People stand on this piece in wet, muddy boots to work on a vehicle, up to 1,335 N on one foot, and it needs at least 480 x 160 mm of standing area. Measured from the platform's hinge line, two 25 mm square arms, 504 mm between centres, run forward with their upper faces 12.5 mm above the line, and the hinge cheeks beside them end 13 mm in front of it; a bar 4 mm thick and 35 mm deep, on edge from arm to arm, supports the middle of the piece from below. The arms and the bar are joined to it for good, and 20,000 are made a year.

I fold a plank from 2 mm S355 sheet, 533 x 185 mm, with 38 mm flanges that stiffen it from arm to arm and cover the 35 mm bar. Its rear edge is 22.5 mm in front of the hinge line, 9.5 mm clear of the cheeks. The arms slide in from the ends over the front flange's 9 mm lip, and the rear flange is notched for them.

For grip there are 19 rows of three slits with toothed edges, pressed up about 6 mm so that the teeth bite and mud falls through. Two plain drains are pressed down between neighbouring rows. None lie outside the last rows, so both ends are whole sheet. Round 6 mm eyes end each slit.

Slits and notches are punched flat, lips and flanges folded, then the slits pressed open by a tool that passes between the lips. Powder coat follows welding.

The model, in FreeCAD:

```python
"""Tread. The origin is the middle of the deck's upper face, 115 mm in front of the hinge line and 23.35 mm above it; +Y points back to the hinge, +Z up."""

import FreeCAD as App
import Part
from FreeCAD import Vector
from math import cos, hypot, radians, sin, tan

TUBE = 25
PLAY = 0.4  # between each arm and the edge of its notch
FIT_UP = 0.15  # where welded pieces go into each other
SPAN = 504
TREAD_L, TREAD_W, TREAD_H, TREAD_T, TREAD_R = 533, 185, 38, 2, 2
LIP = 9  # narrow, so that the tool that opens the slits passes between the lips
ARM_DROP = TREAD_H - TREAD_T - TUBE - FIT_UP  # from the deck down to the arms, which slide in over the lip from the plank's ends
NOTCH_X = (SPAN - TUBE) / 2 - PLAY  # the rear flange is cut away for the arms from here outward
ROWS, ROW_PITCH, SLIT_PITCH = 19, 27.5, 59  # no drains outside the last rows, so that the tread ends in whole, flat sheet
SLIT_L, SLIT_W, EYE_D, TEETH, TOOTH_H = 42, 2, 6, 7, 1.5  # SLIT_L: from eye to eye
LENS_L, MOUTH_W, DRAIN_W = 50, 18, 14.5  # at the rims' feet
RIM_SLOPE, RIM_R = 60, 1  # S355MC bends round half its thickness; the rims' edges stretch 13 % at most
ROW_X = [(k - (ROWS - 1) / 2) * ROW_PITCH for k in range(ROWS)]
MOUTH_Y, DRAIN_Y = (-SLIT_PITCH, 0, SLIT_PITCH), (-SLIT_PITCH / 2, SLIT_PITCH / 2)
TOOTHED = [(SLIT_W / 2 + k % 2 * TOOTH_H, (k / TEETH - 1) * (SLIT_L - EYE_D / 2) / 2) for k in range(2 * TEETH + 1)]  # one edge of a slit
PLAIN = [TOOTHED[0], (SLIT_W / 2, 0), TOOTHED[-1]]
RAISED = [Vector(x, y, -TREAD_T / 2) for x in ROW_X for y in MOUTH_Y]
SUNK = [Vector(x + ROW_PITCH / 2, y, -TREAD_T / 2) for x in ROW_X[:-1] for y in DRAIN_Y]
MOUTHS, DRAINS = (RAISED, 0, MOUTH_W, TOOTHED), (SUNK, 180, DRAIN_W, PLAIN)
ORIGIN, X, Y, Z = Vector(0, 0, 0), Vector(1, 0, 0), Vector(0, 1, 0), Vector(0, 0, 1)


def slit(edge):
    """An opening as it is punched in the flat, with a round eye at each end."""
    points = [Vector(x, y, -ARM_DROP) for x, y in edge + [(-x, -y) for x, y in edge]]
    slot = Part.Face(Part.makePolygon(points + points[:1])).extrude(Vector(0, 0, 2 * ARM_DROP))
    centre = Vector(0, SLIT_L / 2, -ARM_DROP)
    # the cylinder's seam is turned into the slot
    eye = Part.makeCylinder(EYE_D / 2, 2 * ARM_DROP, centre).rotated(centre, Z, -90)
    return slot.fuse([eye, eye.rotated(ORIGIN, Z, 180)])


def lens_r(width):
    return (LENS_L**2 + width**2) / (4 * width)


def lens(width, face):
    """The room under the upper (1) or lower (-1) face of two rims that lean toward each other; z = 0 is the sheet's middle."""
    centre, z, bend_r = Vector(width / 2 - lens_r(width), 0, 0), face * TREAD_T / 2, RIM_R + TREAD_T / 2
    slope = radians(RIM_SLOPE)
    foot = lens_r(width) + bend_r * tan(slope / 2)
    bend = [(foot - (bend_r - z) * sin(a), bend_r - (bend_r - z) * cos(a)) for a in (slope / 2, slope)]
    rise = width / 2 + z
    top = (bend[1][0] - rise / tan(slope), bend[1][1] + rise)

    def at(y, z):
        return centre + Vector(0, y, z)

    below = Part.makePolygon([at(0, z - TREAD_T / 2), at(foot, z - TREAD_T / 2), at(foot, z)])
    arc = Part.Arc(at(foot, z), at(*bend[0]), at(*bend[1])).toShape()
    above = Part.makePolygon([at(*bend[1]), at(*top), at(0, top[1]), at(0, z - TREAD_T / 2)])
    profile = Part.Face(Part.Wire(below.Edges + [arc] + above.Edges))
    half = profile.revolve(centre, Z, 360).common(
        Part.makeBox(width, 2 * LENS_L, 2 * LENS_L, Vector(0, -LENS_L, -LENS_L))
    )
    return half.fuse(half.mirror(ORIGIN, X))


def rims(width, edge):
    """The outside of two rims, each as long up its slope as it was in the flat, from the lens to the slit's edge."""
    radius, slope, crest = lens_r(width), radians(RIM_SLOPE), []
    for x, y in edge:
        rise = radius - hypot(radius - width / 2 + x, y)
        crest.append(Vector(-width, y * (radius - rise * cos(slope)) / (radius - rise), rise * sin(slope)))
    if edge is PLAIN:
        edges = [Part.Arc(*crest).toShape()]
    else:
        edges = Part.makePolygon(crest).Edges
    start, end = Vector(-width, -LENS_L / 2 - EYE_D, 0), Vector(-width, LENS_L / 2 + EYE_D, 0)
    edges += Part.makePolygon([crest[-1], end, start, crest[0]]).Edges
    return Part.Face(Part.Wire(edges)).extrude(Vector(2 * width, 0, 0)).common(lens(width, 1))


def rounded_bar(width, height, radius):
    """A bar as long as the tread, round its middle, with its long edges rounded."""
    bar = Part.makeBox(TREAD_L, width, height, Vector(-TREAD_L / 2, -width / 2, -(TREAD_H + height) / 2))
    return bar.makeFillet(radius, [edge for edge in bar.Edges if edge.Length > TREAD_L - 1])


inside = rounded_bar(TREAD_W - 2 * TREAD_T, TREAD_H - 2 * TREAD_T, TREAD_R)
between_lips = Part.makeBox(
    TREAD_L, TREAD_W - 2 * LIP, TREAD_H, Vector(-TREAD_L / 2, -TREAD_W / 2 + LIP, -1.5 * TREAD_H)
)
notch = Part.makeBox(
    2 * ROW_PITCH, 4 * LIP, 2 * TREAD_H, Vector(NOTCH_X, TREAD_W / 2 - 2 * LIP, -ARM_DROP - 2 * TREAD_H)
)
plank = rounded_bar(TREAD_W, TREAD_H, TREAD_R + TREAD_T).cut(inside).cut(between_lips)
plank = plank.cut(notch).cut(notch.mirror(ORIGIN, X))

for places, turn, width, edge in (MOUTHS, DRAINS):
    outside, room, slot = [
        shape.rotated(ORIGIN, Y, turn) for shape in (rims(width, edge), lens(width, -1), slit(edge))
    ]
    plank = plank.fuse([outside.translated(place) for place in places])
    plank = plank.cut([room.translated(place) for place in places])
    plank = plank.cut([slot.translated(place) for place in places])

result = plank
Part.show(result)
```
